Signal lamps glow at the four lower corners of a warehouse robot. Each is a flat light guide, 15 mm thick, that hangs under this part and comes off together with the sheet-steel cover.

The datum is the centre of the cover's corner curve, seen from above; x points to the robot's side, y toward its middle.
- Cover wall: 1.5 mm sheet. Its inner face follows a 78.5 mm radius round the corner and runs on straight along the side, 78.5 mm out.
- Lamp screws: M4 x 20, from below, at (46, -25) and (65, 45).
- The wall's lower edge is 1 mm above the lamp's top face.
- Loads: the lamp's small weight, and knocks from feet and pallets.
- The cover is welded and powder coated.
- The same part should serve all four corners. 1,200 a year.

A flat plate does the whole job: one edge follows the wall and is welded to it, and the lamp hangs from two threads. Being flat, it can be turned over, so one shape fits left and right corners at both ends.

S355, 4 mm thick, is laser cut. The M4 screws pass 15 mm of lamp and have 5 mm left, enough to fill the plate's thread and show 1 mm beyond. A nut would be out of reach inside a closed cover.

The plate covers 96 mm along the robot, of which 57 mm lie against the straight side and the rest follows the corner's radius, which gives 98 mm of weld. That line bows only about 7 mm, so a knock that tips the lamp still bends the wall along it and pulls at the weld. Inward it ends 9 to 11 mm beyond the screws. Its underside lies 1 mm below the wall's edge, so the lamp seats on the plate and not on the cut sheet.

The model, in OpenSCAD:

```openscad
// Lamp bracket. The origin is the middle of the robot, seen from above, at half the plate's thickness; the centre of the corner curve is at (345, -495).

$fn = 96;

WIDTH = 850;
LENGTH = 1150;
CORNER = 80;
SKIN = 1.5;
LAMP_SCREWS = [[391, -520], [410, -450]];
LAMP_BRACKET_T = 4;

// Round holes, to be cut from a flat shape.
module holes(d, points) {
    for (p = points)
        translate(p) circle(d = d);
}

// The body's outline from above, so far inside the skin.
module plan(inset) {
    offset(r = CORNER - inset, $fn = 360)
        square([WIDTH - 2 * CORNER, LENGTH - 2 * CORNER], center = true);
}

module bracket() {
    a = LAMP_SCREWS[0];
    b = LAMP_SCREWS[1];

    linear_extrude(height = LAMP_BRACKET_T, center = true)
        difference() {
            intersection() {
                plan(SKIN);
                polygon([
                    [a.x - 9, a.y - 14],
                    [WIDTH, a.y - 14],
                    [WIDTH, b.y + 12],
                    [b.x - 8, b.y + 12],
                    [a.x - 9, a.y]
                ]);
            }
            holes(4, LAMP_SCREWS);
        }
}

bracket();
```
